This rail closes the upper right edge of a forestry machine's engine hood, where side and roof meet.

Datum: hood's rear end, centreline, waist height. x runs ahead, y out to the right, z up.
- Hood ends: vertical planes at x = 0 and 750 mm. The rail finishes flush with both.
- Side plane: from y = 430 at z = 0, leaning inward 35 degrees from vertical. Mesh panels lie on it and need at least 6 mm of lap.
- Underside of the roof sheet: z = 220 at x = 0, falling 9 degrees toward the front.
- Rafters, 30 mm wide, meet the rail from below at x = 15, 45, 345 and 735.
- Roof bows, 30 mm wide, meet its inner side at x = 18, 345 and 732.

A person may lean on it anywhere with 1 kN. Rain and branches. 12 a year.

Rafters are 30 mm wide, so a 30 mm square tube gives each a full face to weld to. It is turned with the leaning side, so its outer face lies in the side plane and the mesh lies flat on it.

The turn also puts its inner upper corner 30 sin 35 = 17 mm below the roof. The bows are 30 mm deep and lie tight under the sheet, so each meets the rail with only the lower 16 mm of its 37 mm slanting end. It is welded there along its underside and up both sides; the rest of the end stands open above the rail. The strength below counts on the rafters alone.

The longest free stretch is between the rafters at 345 and 735 mm, about 397 mm along the rail. A kilonewton in its middle makes 99 N m. With a 2 mm wall the section modulus is about 1,820 mm³, so the stress is 55 MPa, or about 70 MPa when the load comes across the tube's corners. Mild steel S235 is enough and welds easily.

Seen square to the side, the roof's 9 degree fall becomes atan(tan 9 / cos 35) = 10.9 degrees. The rail is therefore 764 mm long on its axis, and both ends are cut 10.9 degrees off square to finish vertical. Because the tube lies in the side plane, each is a plain mitre. It is painted with the welded hood.

The part in OpenSCAD (millimetres):

```openscad
/*
Right eave rail, drawn along z as it is sawn: the origin is on its axis at the hood's rear end, x points out of the leaning side and y down it.

The hood's measures below count from the machine's rear axle, centreline and the ground, with y to the left: the brief's datum is at x = 940, z = 1060.
*/

$fn = 96;

HOOD_REAR = 940;
HOOD_FRONT = 1690;
LEAN = 35;
ROOF_FALL = 9;
BAR = 30;
wall = 2;
RAIL_RISE = atan(tan(ROOF_FALL) / cos(LEAN));
length = (HOOD_FRONT - HOOD_REAR) / cos(RAIL_RISE);

module rounded_square(w, h, r) {
    offset(r = r)
        square([w - 2 * r, h - 2 * r], center = true);
}

module box_tube(w, h, wall) {
    r = 2 * wall;
    difference() {
        rounded_square(w, h, r);
        rounded_square(w - 2 * wall, h - 2 * wall, r - wall);
    }
}

// Both ends are cut parallel, sloping along y by the rail's rise.
multmatrix([
    [1, 0, 0, 0],
    [0, 1, 0, 0],
    [0, tan(RAIL_RISE), 1, 0],
    [0, 0, 0, 1]
])
    linear_extrude(height = length)
        box_tube(BAR, BAR, wall);
```
